A robot's arm is carried on the end of a steel shaft by this part, and comes off with it for repair. Measure from its inner end, which is 3 mm clear of the robot's flank. The shaft is 19.98 mm thick and ends 21 mm out. It holds a 5 x 5 x 14 key with its middle at 10 mm and, a quarter turn clockwise from the key as seen from the outer end, a pocket 1 mm deep and 8 long with its middle at 6 mm. The arm's flat plate lies on the outer end, with four 4.5 mm holes on a square of 28 mm. The arm's shell leaves a 57 mm round opening. A 25 mm hole in the flank should be hidden. Torque peaks at 5.5 N m, and a hand may pull outward with 100 N, 290 mm down the arm. Make 400 a year.

The pull of a hand tips this part on its shaft with 100 × 0.29 = 29 N m, so it should grip the full 21 mm that the shaft offers. With a bore of 20.02 mm the play is 0.04 mm, or about 0.6 mm at an arm's tip 336 mm away.

I turn it from 6061 bar at 56 mm diameter. That just enters the shell's opening and covers the hole in the flank, so no extra ring is needed. The visible outside is painted.

A broached keyway takes the torque: 5.5 / 0.011 = 500 N on about 18 mm² of key, 28 MPa. An M5 set screw at 6 mm enters the shaft's pocket and keeps the arm from being pulled off. Loosening it frees the arm.

Four M4 threads in the outer end are 12 mm deep, three diameters, since they are in aluminium. Reckoned between the screw rows alone, the 29 N m pull each loaded screw with about 520 N.

The model, in build123d:

```python
"""Fin hub."""

import math
from build123d import *

PITCH = {3: 0.5, 4: 0.7, 5: 0.8, 6: 1, 8: 1.25, 10: 1.5}
KEY_W = 5
KEY_ROOM = 2.3
HUB_THREAD = 12
DRIVES = {"fin": dict(d=15, outside=32, width=9, flange=2, ring=20, thick=26, wide=56, pitch=1, neck=20, bore=7, hub_d=56, hub_z=36, hub_l=21,
                      pin=5, stop_r=21.5, swing=105, pins=(-78, 78), km="KM2", nut=(25, 21, 5, 4), bolts=(14, 14), feet=[(-17, -13), (17, -13)]),
          "neck": dict(d=25, outside=37, width=7, flange=1.5, ring=29, thick=40, wide=70, pitch=1.5, neck=30, bore=17, hub_d=72, hub_z=63, hub_l=24,
                       pin=4, stop_r=22.5, swing=50, pins=(0,), km="KM5", nut=(38, 32, 7, 5), bolts=(14, 26), feet=[(-28, -25), (28, -25), (-28, 12), (28, 12)])}
MIN, MAX, MID = Align.MIN, Align.MAX, Align.CENTER
UP, DOWN = (MID, MID, MIN), (MID, MID, MAX)


def tan(a): return math.tan(math.radians(a))


def four(x, y, y0=0): return [(sx * x, y0 + sy * y) for sy in (-1, 1) for sx in (-1, 1)]


def facing(point, way, x_dir=None):
    """A place whose z points along way."""
    return Plane(point, x_dir=x_dir, z_dir=way).location


def holes(where, points, diameter, depth):
    with Locations(where):
        with Locations(*points):
            Cylinder(diameter / 2, depth, align=DOWN, mode=Mode.SUBTRACT)


def blind_threads(where, points, size, depth):
    """Tapped so deep, drilled three pitches deeper."""
    r, floor = round(size - PITCH[size], 1) / 2, -depth - 3 * PITCH[size]
    with BuildPart(mode=Mode.PRIVATE) as tool:
        revolve(half_section([(0, 0), (size / 2, 0), (size / 2, -depth), (r, -depth), (r, floor), (0, floor - r * tan(31))]), Axis.Z)
    with Locations(where):
        with Locations(*points):
            add(tool.part, mode=Mode.SUBTRACT)


def half_section(points):
    with BuildSketch(Plane.XZ, mode=Mode.PRIVATE) as section:
        with BuildLine():
            Polyline(*points, close=True)
        make_face()
    return section.sketch


def level(z): return Pos(0, 0, z)


def keyway(bore, length):
    Box(bore / 2 + KEY_ROOM, KEY_W + 0.02, length, align=(MIN, MID, MIN), mode=Mode.SUBTRACT)


kind = "fin"

s = DRIVES[kind]
with BuildPart() as hub:
    Cylinder(s["hub_d"] / 2, s["hub_l"], align=UP)
    holes(Rot(180, 0, 0), [(0, 0)], s["neck"] + 0.02, s["hub_l"])
    chamfer(hub.edges().filter_by(GeomType.CIRCLE).filter_by(lambda e: not 1 < e.center().Z < s["hub_l"] - 1), 0.5)
    keyway(s["neck"], s["hub_l"])
    holes(facing((0, -s["hub_d"] / 2, 6), (0, -1, 0)), [(0, 0)], 5, s["hub_d"] / 2)
    blind_threads(level(s["hub_l"]), four(*s["bolts"]), 4, HUB_THREAD)

result = hub.part
```
